- Job: support a front corner of a benchtop instrument without slipping, and cushion it.
- Number needed: 1,500 a year.
- Positions: x from the centreline, y from the rear face, z from the bench.
- Case underside at z 9, ending at y 282. The side wall is narrowest near y 260, about x 144 at the bottom, and leans out 3.5° upwards.
- A front bezel overhangs the case to y 294; its underside starts at z 16 and must stay free.
- Pilot hole 2.7 mm wide in the underside at x 134, y 250, for a 3.5 mm screw with a 9 × 0.8 mm washer and a head 2.9 mm high.
- Nothing may pass x 155.
- Load 54 N, when two feet carry 11 kg.
- Cleaned with ethanol or dilute bleach.

The overhanging bezel decides this shape: the foot should reach well forward, yet stay below z 16.

- Its base runs from y 232 to 291. Beside the case it rises to 20.5 mm, then slopes down to a toe only 9 mm high from y 276 on. That leaves 7 mm under the bezel.
- TPE gives grip, and moulding lets the inside follow the case's curved side.
- A pocket 6 mm deep inside a 5 mm rim keeps the section thin. With 2.5 mm edge radii about 430 mm² touches the bench, so 54 N gives 0.13 MPa.
- The screw clamps a 3 mm plate through a 3.8 mm hole, and its head stays 2.3 mm off the bench.
- The outer face leans 10°, the inner one 4° and the ends 5°, for release.

CAD program (OpenSCAD, mm):

```openscad
// Front right foot.

$fn = 96;

bottom = 9;
seam = 73;
depth = 282;
belly = 155;
belly_y = 118;
bow_r = 1450;
waist_y = 260;
waist_r = 30;
nose = 152;
lower_lean = 3.5;
edge_r = 3.5;
foot_in = 102;
foot_out = 155;
foot_h = 20.5;
foot_r = 2.5;
foot_in_lean = 4;
foot_out_lean = 10;
foot_end_lean = 5;
front_foot_y = [232, 291];
foot_rim = 5;  // hollow underneath
foot_plate = 3;
front_foot_screw = [134, 250];
screw_d = 3.8;
eps = 0.01;

function half_width(y) = belly - bow_r + sqrt(pow(bow_r, 2) - pow(y - belly_y, 2));
function dir(a) = [cos(a), sin(a)];

// The waist's fillet, between the bowed side and the straight run to the nose
bow_c = [belly - bow_r, belly_y];
waist = [half_width(waist_y), waist_y];
run = ([nose, depth] - waist) / norm([nose, depth] - waist);
run_a = atan2(-run.x, run.y);  // where the straight run faces
w = waist + waist_r * dir(run_a) - bow_c;
waist_c = bow_c + w
    + run * (sqrt(pow(w * run, 2) - w * w + pow(bow_r + waist_r, 2)) - w * run);
waist_a = atan2(waist_c.y - bow_c.y, waist_c.x - bow_c.x);

// The case's outline around the foot, moved in by inset
function plan(inset, steps = 12) =
    let (y0 = front_foot_y[0] - 10, a0 = asin((y0 - belly_y) / bow_r))
    concat(
        [for (i = [0:steps])
            bow_c + (bow_r - inset) * dir(a0 + (waist_a - a0) * i / steps)],
        [for (i = [1:steps])
            waist_c - (waist_r + inset) * dir(waist_a + (run_a - waist_a) * i / steps)],
        [[nose, depth] - inset * dir(run_a),
         [foot_in - 10, depth],
         [foot_in - 10, y0]]
    );

// The lower shell above the foot: leaning side, rounded bottom edge
module lower_shell(steps = 24) {
    edge_z = bottom + edge_r;
    edge_inset = (seam - edge_z) * tan(lower_lean) + edge_r / cos(lower_lean);
    levels = concat(
        [for (i = [0:steps])
            let (a = (90 - lower_lean) * i / steps)
            [edge_z - edge_r * cos(a), edge_inset - edge_r * sin(a)]],
        [[seam, 0]]
    );
    n = len(plan(0));
    last = len(levels) - 1;
    polyhedron(
        points = [for (l = levels) for (p = plan(l[1])) [p.x, p.y, l[0]]],
        faces = concat(
            [[for (i = [0:n - 1]) i]],
            [[for (i = [n - 1:-1:0]) last * n + i]],
            [for (k = [0:last - 1]) for (i = [0:n - 1])
                let (j = (i + 1) % n)
                each [[k * n + i, (k + 1) * n + i, (k + 1) * n + j],
                      [k * n + i, (k + 1) * n + j, k * n + j]]]
        )
    );
}

module ball(r) {
    rotate_extrude()
        intersection() {
            circle(r);
            translate([0, -r]) square([r, 2 * r]);
        }
}

// Leaning on all sides, rounded on all edges
module foot_block() {
    function inset(z, lean) = z * tan(lean) + foot_r / cos(lean);
    hull()
        for (z = [foot_r, foot_h - foot_r])
            for (x = [foot_in + inset(z, foot_in_lean), foot_out - inset(z, foot_out_lean)])
                for (y = [front_foot_y[0] + inset(z, foot_end_lean),
                          front_foot_y[1] - inset(z, foot_end_lean)])
                    translate([x, y, z]) ball(foot_r);
}

// Keeps the toe low, under the bezel
module toe_cut() {
    rotate([90, 0, 90])
        linear_extrude(foot_out)
            polygon([
                [waist_y - 12, foot_h + 1],
                [depth - 6, bottom],
                [front_foot_y[1], bottom],
                [front_foot_y[1], foot_h + 1]
            ]);
}

module hollow() {
    h = bottom - foot_plate;
    slope = tan(foot_end_lean);
    m = foot_rim + foot_r;
    hull()
        for (x = [foot_in + m, foot_out - m])
            for (y = [front_foot_y[0] + m, front_foot_y[1] - m])
                translate([x, y, -eps])
                    cylinder(r1 = foot_r + eps * slope, r2 = foot_r - h * slope, h = h + eps);
}

// A front foot has a low toe under the bezel.
difference() {
    foot_block();
    toe_cut();
    lower_shell();
    hollow();
    translate([front_foot_screw.x, front_foot_screw.y, 0])
        cylinder(d = screw_d, h = bottom + eps);
}
```
